A switch lever turns on two short pivots, one on each side, because its drive rod passes through the middle of the pivot axis. Keep the space within 2.2 mm of the lever's mid-plane free.

Going outward from that mid-plane, each pivot meets:

| Neighbour | From-to, mm | Hole, mm |
|---|---|---|
| Steel hub, turns with the lever | 2.3-9.9 | 7.0 |
| Housing cheek, fixed | 10.0-12.7 | 9.83 |
| Disc spring | 12.7-13.65 | 10.2 |
| Lever cheek | 13.65-16.7 | 9.63 |

All four are in place before the pivot goes in, and only the outside can be reached. It must then stay put without further parts.

The lever swings 160°, at most five times an hour, indoors. The worst load is 294 N at its tip, 180 mm out, against a stop with a 23.6 mm arm. Each pivot then takes 294 x 156.4/23.6/2 = about 970 N from the housing cheek. Make 6,000 a year.

Only the outside can be reached and no further part may hold the pivot, so it is a stepped pin that is driven into the hub.

The outer part is 9.525 mm, a stock bar size. It has 0.1 mm of clearance in the lever and 0.3 mm in the housing, where it turns. It is 7.8 mm long and ends 1 mm beyond the lever, so the lever's cheek bears over its full thickness. Pressure in the housing cheek is 970/(9.525 x 2.66) = 38 MPa.

The inner part is 7.05 mm and knurled, to bite in the 7 mm bore. A 0.5 mm chamfer starts it straight. The step stops against the hub's face and sets the depth. At 7 mm long, the inner part ends 0.6 mm inside the hub, clear of the rod.

If the lever's cheek supplies the whole load, 3.8 mm from the housing cheek, the step sees 32 x 970 x 3.8/(π x 7.05³) = 107 MPa. Free-cutting steel bears that and turns quickly. The stud is zinc-plated.

The model, in OpenSCAD:

```openscad
// Pivot stud. Z = 0 is the step, on the hub's outer face, 9.9 mm from the lever's mid-plane; +Z points outward.

$fn = 96;

LOOSE = 0.3;
BUSH_D = 9.525;
HOUSING_W = 25.4;
HOUSING_T = 2.66;
LEVER_T = 3.04;
LEVER_FORK = 27.3;
SECTOR_GAP = 4.4;
SECTOR_T = 2.28;
// two short pivots, driven into welded hubs, let the rod pass dead centre
STUD_IN = 7.05;
STUD_IN_L = 7;
STUD_LEAD = 0.5;
HUB_L = (HOUSING_W - SECTOR_GAP - LOOSE) / 2 - HOUSING_T - SECTOR_T;
SPACER_L = (LEVER_FORK - SECTOR_GAP) / 2 - SECTOR_T;
PIVOT_L = SPACER_L - HUB_L + LEVER_T + 1;

rotate_extrude()
    polygon([
        [0, -STUD_IN_L],
        [STUD_IN / 2 - STUD_LEAD, -STUD_IN_L],
        [STUD_IN / 2, -STUD_IN_L + STUD_LEAD],
        [STUD_IN / 2, 0],  // knurled
        [BUSH_D / 2, 0],
        [BUSH_D / 2, PIVOT_L],
        [0, PIVOT_L]
    ]);
```
